The cantilever arm of an engraver, along which the laser head rolls. Datum: x from the base rail's middle (tip negative); y rearward and z up from the belt's centre line.

- End brackets at x −272 and 52: M3 screws at (y, z) = (1.4, 0) and (13, 5.2).
- Riser below, top at z −10: M3 screws at (±22, 11), 3 mm dowels at (±19.5, 15.3). It ends at x ±25.5.
- Cable tray below: M3 screws at x −249, −138, −32.5, y 16.1.
- Head wheels: 15 across, 45° flanks, tips 4 wide, in the plane y −3.3, axles at z ±15.75.
- Belt: 6 high, strands at y ±6.4. The front one is held by an anchor 10 high that enters from the front.
- Collar openings: y −11.9 to 22.9, z ±10.4 at the tip; only y up to 17.6 at the root, from x 29.25.
- Load: head, 2 N at x −223.
- 4,000 a year.

One constant section can hold nearly everything asked for here, so it is a 6063-T6 extrusion, 34 x 20 mm, sawn to 324 mm. V grooves above and below guide the wheels. A channel 11.4 mm high in the front takes the belt and its anchor, and the hollow behind it takes the returning strand. Two open screw ports are tapped 9 mm deep at each end.

Stiffness is ample: with only a quarter of a solid bar's 22,700 mm⁴, 2 N at 198 mm from the riser gives 0.013 mm of sag.

Riser and tray are fixed from below, where a plain wall would hold few threads. From y 8 back the underside is therefore 5 mm thick, ten turns of M3. The dowel holes there are reamed 0.03 mm over size.

The root collar is too narrow for the full section, so the back is milled to y 17.2 over the last 23 mm. That opens the hollow, which is acceptable beyond the riser, where only the root's parts hang.

CAD program (CadQuery, mm):

```python
"""Arm rail."""

import cadquery as cq

RAIL_PLAY = 0.4  # round a rail in its collar
SHEET = 2
WHEEL_W = 7
THIN_SHIM = 0.2
SPACER_L = 5
GROOVE_FLOOR, GROOVE_DEPTH = 2.5, 2.5  # flanks at 45 degrees
WHEEL_PLANE = SPACER_L + THIN_SHIM + WHEEL_W / 2  # from the carriage plate
RAIL_WALL = 1.8
PORT_D, PORT_WALL, PORT_SLIT, PORT_THREAD = 2.5, 1.6, 1.3, 9  # screw ports, tapped M3
SET_BACK = 5  # idler brackets inside their collars
ARM_FRONT, ARM_BACK, ARM_H = -11.5, 22.5, 20
BEAD_R = 2.25
ARM_NECK = 17.2  # the back is milled down to here inside the root collar
TRIM_Y, TRIM_DEPTH = (4, 6.5), 1  # the small groove in the top
SOLE_Y, SOLE_T = 8, 5  # the underside is this thick from here back, for screws and dowels
SIDE_CHANNEL_H, SIDE_CHANNEL_Y = 11.4, -1
ARM_PORTS = [(1.4, 0), (13, 5.2)]
ROOT_SEAM, TIP_SEAM, ARM_COLLAR = 54, -279, 24.75
ARM_X = (TIP_SEAM + SET_BACK + SHEET, ROOT_SEAM - SHEET)
RISER_SCREWS = [(side * 22, 11) for side in (-1, 1)]  # driven from below, beside the base rail
RISER_DOWELS = [(side * 19.5, 15.3) for side in (-1, 1)]  # through cross plate, riser and arm: they set X square to Y
DOWEL_D = 3
DOWEL_PLAY = 0.03
DOWEL_LEAD = 0.3
TRAY_SCREWS = [(x, 16.1) for x in (-249, -138, -32.5)]  # the wells of the last two pinch the lead against the tray's wall
HEAD_FACE = ARM_FRONT - 0.5  # back of the head plate
ARM_L = ARM_X[1] - ARM_X[0]


def profile():
    """The section plane at the tip end of the rail."""
    return cq.Workplane("YZ", origin=(ARM_X[0], 0, 0))


def bar(box, r=0, corners="|X"):
    """A rectangle (y0, y1, z0, z1) along the whole rail, with the chosen corners rounded."""
    y0, y1, z0, z1 = box
    body = profile().center((y0 + y1) / 2, (z0 + z1) / 2).rect(y1 - y0, z1 - z0).extrude(ARM_L)
    return body.edges(corners).fillet(r) if r else body


def groove():
    """The wheel groove, with its mouth on the top."""
    half = GROOVE_FLOOR / 2
    return (
        profile()
        .center(HEAD_FACE + WHEEL_PLANE, ARM_H / 2)
        .polyline([(-half - GROOVE_DEPTH, 0), (-half, -GROOVE_DEPTH), (half, -GROOVE_DEPTH), (half + GROOVE_DEPTH, 0)])
        .close()
        .extrude(ARM_L)
    )


def screw_port():
    """The hole of an extruded screw port, open toward +y."""
    slit = (
        profile()
        .polyline([(0, -PORT_SLIT / 2), (1.2, -PORT_SLIT / 2), (3, -1.5), (3, 1.5), (1.2, PORT_SLIT / 2), (0, PORT_SLIT / 2)])
        .close()
        .extrude(ARM_L)
    )
    return profile().circle(PORT_D / 2).extrude(ARM_L).union(slit)


top, bead = ARM_H / 2, (ARM_BACK - BEAD_R, ARM_H / 2 - BEAD_R)
beads = profile().pushPoints([(bead[0], -bead[1]), (bead[0], bead[1])]).circle(BEAD_R).extrude(ARM_L)

rail = (
    bar((ARM_FRONT, ARM_BACK - 2 * BEAD_R + 0.3, -top, top), 0.8)
    .union(bar((0, ARM_BACK - 1.5, -bead[1], bead[1])))
    .union(beads)
    .cut(groove())
    .cut(groove().mirror("XY"))
    .cut(bar((*TRIM_Y, top - TRIM_DEPTH, top + TRIM_DEPTH), 0.4))
    .cut(bar((ARM_FRONT, SIDE_CHANNEL_Y, -SIDE_CHANNEL_H / 2, SIDE_CHANNEL_H / 2), 0.8, "|X and >Y"))
    .cut(bar((SIDE_CHANNEL_Y + RAIL_WALL, ARM_BACK - 1.5 - RAIL_WALL, 2.4 - top, top - 2.4), 1))  # the belt returns here
    .union(bar((SOLE_Y, bead[0], 2 - top, SOLE_T - top), 1, "|X and <Y and >Z"))
)

reach = PORT_D / 2 + PORT_WALL
for at, turn in zip(ARM_PORTS, (0, -90)):
    wall = bar((-2.4, reach, -reach, reach), 1, "|X and >Y")
    rail = rail.union(wall.rotate((0, 0, 0), (1, 0, 0), turn).translate((0, *at)))
    rail = rail.cut(screw_port().rotate((0, 0, 0), (1, 0, 0), turn).translate((0, *at)))

for x, depth in zip(ARM_X, (PORT_THREAD, -PORT_THREAD)):
    rail = rail.cut(cq.Workplane("YZ", origin=(x, 0, 0)).pushPoints(ARM_PORTS).circle(1.5).extrude(depth))

# seen from below, y runs toward the front
underside = cq.Workplane(cq.Plane(origin=(0, 0, -ARM_H / 2), xDir=(1, 0, 0), normal=(0, 0, -1)))
rail = (
    rail.copyWorkplane(underside)
    .pushPoints([(x, -y) for x, y in RISER_SCREWS + TRAY_SCREWS])
    .hole(3, SOLE_T)
)
rail = (
    rail.copyWorkplane(underside)
    .pushPoints([(x, -y) for x, y in RISER_DOWELS])
    .cskHole(DOWEL_D + DOWEL_PLAY, DOWEL_D + 2 * DOWEL_LEAD, 90, SOLE_T)
)

neck = cq.Workplane("XY", origin=(ROOT_SEAM - ARM_COLLAR - RAIL_PLAY, ARM_NECK, -ARM_H)).box(
    ARM_COLLAR + RAIL_PLAY, ARM_BACK + 1 - ARM_NECK, 2 * ARM_H, centered=False
)
result = rail.cut(neck)
```
